Above the feeding opening of a pet feeder, a panel closes the food store. Data: x from the middle, y from the feeder's front face, z from the floor.

- It lies behind two side flanges, whose inner faces are at y 0.8. The side walls' inner faces are at x ±149.2.
- M5 screws come from the front at x ±141.5, z 378 and 498. Their threads must be in this panel; nut heads stand 0.3 proud.
- A baffle behind it has M5 threads at x ±72.5, z 352, screwed from the front.
- The opening ends at z 330, and animals put their heads through it.
- A flap turns behind the lower edge, on hinges under the baffle; below z 340 keep in front of y 5.
- The lid's flat underside turns at a radius of 15 round an axis at y 7, z 508.5. On that axis a nut 8.5 across projects 10 inward from each side wall's outside.
- Food leans on it with up to 25 N.
- Damp air, food contact; 4,000 a year.

The load is small, so stiffness and safe edges decide. I fold the panel from 0.76 galvanised steel, laser-cut and powder-coated.

Top and bottom edges are hemmed inward. The lower hem gives the animal a round edge and stiffens the free span. It is 3.1 deep, which keeps it clear of the flap.

The screws stand close to the sides. A plain edge would leave at most 7.4 mm from a nut's centre to the cut, about one hole diameter. So the side edges turn 4.5 inward, which brings the metal beside the 7 mm nut holes to about 1.5 diameters. These returns would run into the lid's pivot nuts, so they end 3 below that axis and are notched round it.

The top is at z 522. At 523 its rounded edge would reach 15.2 from the lid's axis and the lid would strike it. The two holes for the baffle are 6, to take up bend scatter.

CAD program (OpenSCAD, mm):

```openscad
// Front panel. Here y = 0 is its front face, 1.06 behind the feeder's, and z = 0 its lower edge, 330 above the floor.

$fn = 96;
eps = 0.01;

T = 0.76;
R = 0.8;
HEM = 3.5;
RELIEF = 2; // a flange ends this far from the outside of the next one
M5_HOLE = 6;
NUT_HOLE = 7;
NUT_HEAD = 0.3;
INSET = T + NUT_HEAD; // from the outside of the body to the outside of an inner panel
WIDTH = 300;
HEIGHT = 523;
TRAY_W = WIDTH - 2 * INSET;
PANEL_W = TRAY_W - 2 * RELIEF;
// the side edges turn inward, for 1.5 d of metal beside the rivet nuts, from 11 below the lower ones
RETURN = 4.5;
RETURN_END = 11;
SCREW_X = 141.5;
CROSS_SCREW_X = 72.5;
FRONT_Z = 330;
FRONT_SCREWS = [378, 498];
FRONT_TOP = HEIGHT - 1;
TAB_SCREW = 8;
BAFFLE_Z = 344;
LID_GAP = 0.5; // the latched lid rests on its seals, this far over the steel rims
PIVOT_Y = 7;
PIVOT_DROP = 15;
PIVOT_Z = HEIGHT + LID_GAP - PIVOT_DROP;
// the returns end 3 below the lid's axis, notched round the nut that sits on it
PIVOT_NOTCH = 10;
PIVOT_CLEAR = 3;
HANDS = [1, -1]; // right, left

FRONT_NUTS = [for (z = FRONT_SCREWS, h = HANDS) [h * SCREW_X, z - FRONT_Z]];
BAFFLE_NUTS = [for (h = HANDS) [h * CROSS_SCREW_X, BAFFLE_Z + TAB_SCREW - FRONT_Z]];

height = FRONT_TOP - FRONT_Z;

// An upright panel on y = 0 from z = low to high, with both edges turned inward along the sides.
module returns(low, high) {
    module block(inset, over = 0) {
        hull() {
            for (h = HANDS)
                translate([h * (TRAY_W / 2 - R - T), R + T])
                    circle(r = R + T - inset);
            translate([-TRAY_W / 2 + inset, R + T])
                square([TRAY_W - 2 * inset, RETURN + over - R - T]);
        }
    }

    translate([0, 0, low])
        linear_extrude(high - low)
            difference() {
                block(0);
                block(T, eps);
            }
}

// Cutters for holes through the upright panel, at points (x, z).
module holes(points, d, reach = 5) {
    for (p = points)
        translate([p[0], 0, p[1]])
            rotate([90, 0, 0])
                cylinder(d = d, h = 2 * reach, center = true);
}

// Half a turn round the bend of the lower hem, from the panel to the hem.
function bend(r) = [
    for (i = [0 : $fn / 2])
        let (a = 180 + i * 360 / $fn)
        [R + T + r * cos(a), R + T + r * sin(a)]
];

function reversed(points) = [for (i = [len(points) - 1 : -1 : 0]) points[i]];

// hemmed inward at both ends
module hemmed() {
    lower = concat(
        bend(R + T),
        [[2 * (R + T), R + T + HEM], [2 * (R + T) - T, R + T + HEM]],
        reversed(bend(R))
    );
    upper = [for (p = reversed(lower)) [p[0], height - p[1]]];

    rotate([90, 0, 90])
        linear_extrude(PANEL_W, center = true)
            polygon(concat(lower, upper));
}

module pivot_notches() {
    translate([0, PIVOT_Y - INSET, PIVOT_Z - FRONT_Z])
        rotate([0, 90, 0])
            cylinder(d = PIVOT_NOTCH, h = WIDTH, center = true);
}

difference() {
    union() {
        hemmed();
        returns(FRONT_SCREWS[0] - RETURN_END - FRONT_Z, PIVOT_Z - PIVOT_CLEAR - FRONT_Z);
    }
    pivot_notches();
    holes(FRONT_NUTS, NUT_HOLE);
    holes(BAFFLE_NUTS, M5_HOLE);
}
```
